Design the short side of a filter panel's frame. The panel is 1170 x 570 x 69 mm outside, and this side is 570 mm long; it meets the long sides at the corners, flush on all faces.

From the frame's outer face inward: the pleated pack, 50 mm high, begins at 4 mm. A thin guard mesh lies against the inside of each rim and begins at 6 mm. Liquid resin is poured in to a level of 6 mm and must stay in until it sets. Both rims are 18 mm wide and carry a glued gasket 10 mm wide. Each corner is joined by an upright angle 65.6 mm high, with legs 40 mm long and 2 mm thick.

A fan box of 246 N rests on the whole rim. Clean air passes it, so nothing may flake or rust. No holes. 3,000 a year.

The section is the same along the whole length, so I extrude it. 6063 aluminium flows well into thin shapes, and its surface neither rusts nor flakes.

It is a channel 69 mm high with 18 mm rims, 1.5 mm thick throughout. Laid on its back it is its own trough for the resin, once the long sides are joined and potted: they close its open ends. Strength hardly counts: 246 N round a seat of some 3.4 m is 0.07 N/mm.

Inside each rim stands a rib 3 mm high. Between rib and back is a slot of 2.4 mm, which takes the 2 mm corner angle with 0.4 mm of play for glue. The rib ends 5.4 mm from the outer face, just short of the mesh at 6 mm. The ends are sawn at 45°, so the rims meet in a mitre and the gasket gets a flat, unbroken face round the corner.

The part in OpenSCAD (millimetres):

```openscad
// Short rail.

$fn = 96;

FILTER_W = 570;
FILTER_H = 69;
RAIL_WALL = 1.5;
RAIL_RIM = 18;
RAIL_RIB = 3;
KEY_T = 2;
KEY_PLAY = 0.4;

length = FILTER_W;
eps = 0.01;

// The frame's extrusion: a channel with two ribs that hold the corner keys
module rail_outline() {
    w = RAIL_WALL;
    rib = RAIL_WALL + KEY_T + KEY_PLAY;
    half = [
        [0, 0], [RAIL_RIM, 0], [RAIL_RIM, w], [rib + w, w],
        [rib + w, w + RAIL_RIB], [rib, w + RAIL_RIB], [rib, w], [w, w]
    ];
    polygon(concat(
        half,
        [for (i = [len(half) - 1 : -1 : 0]) [half[i][0], FILTER_H - half[i][1]]]
    ));
}

// Plan of the rail, with its ends mitred at 45 degrees
module mitred_plan() {
    outer = length / 2 + eps;
    inner = length / 2 - RAIL_RIM - eps;
    polygon([
        [-outer, -eps], [outer, -eps],
        [inner, RAIL_RIM + eps], [-inner, RAIL_RIM + eps]
    ]);
}

intersection() {
    rotate([90, 0, 90])
        linear_extrude(length + 2 * eps, center = true)
            rail_outline();
    translate([0, 0, -eps])
        linear_extrude(FILTER_H + 2 * eps)
            mitred_plan();
}
```
